The rotor of a spraying drone hangs on this shaft. Measure upward from the underside of the lower bearing.

Two 6902 bearings (15 mm bore, 7 mm wide) occupy 0 to 7 and 26 to 33 mm. Above them the motor's bell, an aluminium casting, has a 15.00 mm bore from 34.5 to 55 mm, in a boss 24 mm across at its top. The bell carries both the magnets and the blades, so no drive torque passes through the shaft. It does pull up with 247 N at full thrust, and in forward flight it adds a pulsing moment of 15 N m.

The shaft must be fixed in the bell first. Both then go down through the mounted bearings, and no pressing force may pass the balls. Retaining compound fixes the inner rings on the shaft. It sets while a wave washer, between the upper inner ring and the bell's boss, preloads the bearings. Keep below 70 mm and above −9 mm. Damp, with fertiliser mist; up to 2,500 rpm. Yearly need: 80,000.

Two different fits on one nominal diameter settle the shape. Through the bearings the shaft is 14.98 mm, so it slides in by hand. The retaining compound fills the 0.02 mm of play; without it the inner rings would creep round the shaft and wear it. In the bell it is 15.03 mm, a 0.03 mm press fit over 17 mm of length. A short taper between them leads the press fit in.

I turn it from 420 stainless, harden it to 48 HRC and grind both seats. The steel resists damp air, and the hard surface keeps its size under the bearing rings. Chlorides in the fertiliser can pit it, so the bare head and foot get a film of protective wax once the circlip is on.

Between the press seat and the head runs a relief groove, 2 mm wide and 0.4 mm deep. No grinding wheel can reach into a sharp corner: without the groove it would leave a radius of some tenths of a millimetre, and the head would stand off the boss. The groove's own corners have a 0.3 mm radius; at 0.4 mm deep, that radius ends inside the edge of the bell's bore.

A 19 mm head, 2 mm thick, lies on top of the bell's boss. Thrust pulls the bell against it, so the press fit does not carry the 247 N alone. At the other end a 14.3 mm groove just under the lower bearing takes a standard 15 mm circlip, which passes the pull to the inner ring.

Bending is greatest at the upper bearing: 15 N m on a 15 mm section is 45 MPa. The circlip's groove lies beyond the lower bearing, where no bending reaches it.

The model, in OpenSCAD:

```openscad
// Motor shaft, head up. The brief's zero, the underside of the lower bearing, is at z = 27 (DECK).

$fn = 96;

DECK = 27;
SHAFT_D = 15;
HUB_LIP = 60;
BELL_BOSS_TOP = 82;
SHAFT_FOOT = 23.5;
SHAFT_PRESS = 0.03;
SHAFT_SLIP = 0.02;
SHAFT_HEAD_D = 19;
SHAFT_HEAD = 2;
WAVE_GAP = 1.5;
BELL_BOSS_FOOT = HUB_LIP + WAVE_GAP;
CIRCLIP_GROOVE = 14.3;  // DIN 471, 15 x 1
CIRCLIP_T = 1;
// groove under the head, where the grinding wheel runs out; its corners clear the bore's edge
RELIEF_W = 2;
RELIEF = 0.4;
RELIEF_R = 0.3;

function arc(x, y, r, from, to, steps = 8) =
    [for (i = [0:steps]) let (a = from + (to - from) * i / steps) [x + r * cos(a), y + r * sin(a)]];

// It slides through the bearings by hand, and is pressed into the bell.
module shaft_profile() {
    r = (SHAFT_D - SHAFT_SLIP) / 2;
    seat = (SHAFT_D + SHAFT_PRESS) / 2;
    top = BELL_BOSS_TOP + SHAFT_HEAD;
    relief_x = seat - RELIEF + RELIEF_R;

    polygon(concat(
        [
            [0, SHAFT_FOOT],
            [r - 0.6, SHAFT_FOOT],
            [r, SHAFT_FOOT + 0.6],
            [r, BELL_BOSS_FOOT + 0.5],
            [seat, BELL_BOSS_FOOT + 1.5],
            [seat, BELL_BOSS_TOP - RELIEF_W]
        ],
        arc(relief_x, BELL_BOSS_TOP - RELIEF_W + RELIEF_R, RELIEF_R, 270, 180),
        arc(relief_x, BELL_BOSS_TOP - RELIEF_R, RELIEF_R, 180, 90),
        [
            [SHAFT_HEAD_D / 2, BELL_BOSS_TOP],
            [SHAFT_HEAD_D / 2, top],
            [0, top]
        ]
    ));
}

module shaft() {
    rotate_extrude()
        difference() {
            shaft_profile();
            translate([CIRCLIP_GROOVE / 2, DECK - CIRCLIP_T - 0.1])
                square([SHAFT_D - CIRCLIP_GROOVE / 2, CIRCLIP_T + 0.1]);
        }
}

shaft();
```
